This is the threaded outlet of a washing vehicle's 1500 l water tank. A stop cock screws into it.

- The tank's wall is 3 mm mild steel sheet with a 32 mm hole. The outlet is fixed to the outside, concentric with the hole.
- The cock has a male G 1 thread, 18 mm long, and a hexagon 41 mm across flats that seals on the outlet's end face.
- Water stands up to 0.93 m above the outlet.
- Somebody will lean on the cock: allow 500 N at 75 mm from the tank's wall.
- The tank is lined after welding, and the joint must stay tight for years.
- 30 a year.

Water pressure is under 0.1 bar, so the careless hand on the cock sets the load. 500 N at 75 mm is 37.5 N m. A ring of 42 mm outside and 33.25 mm at the thread's full diameter sees about 8.5 MPa. Its wall of 4.4 mm is also thick enough to weld to 3 mm sheet. The weak place is the tank's sheet round the ring: 3 x 37 500 / (π x 21 x 3²) is about 190 MPa, against a yield of 235 MPa. It holds, but with only a fifth to spare.

The socket is 35 mm long. The cock uses 18 mm of thread, so 17 mm remain between its end and the tank, and the weld's heat does least harm where the cock screws in and to the end face that it seals on. At 42 mm the end face is about as wide as the cock's hexagon.

It is turned from S235 bar, bored and threaded right through, with 1 mm chamfers on the outside. The same grade as the tank welds without special care.

CAD program (CadQuery, mm):

```python
"""Outlet socket."""

import cadquery as cq

OUTLET_D, OUTLET_L, OUTLET_THREAD = 42, 35, (33.25, 2.309)  # G 1, ISO 228

result = (
    cq.Workplane("XY")
    .circle(OUTLET_D / 2)
    .extrude(OUTLET_L)
    .faces("<Z or >Z")
    .edges()
    .chamfer(1)
    .cut(cq.Workplane("XY").circle(OUTLET_THREAD[0] / 2).extrude(OUTLET_L))
)
```
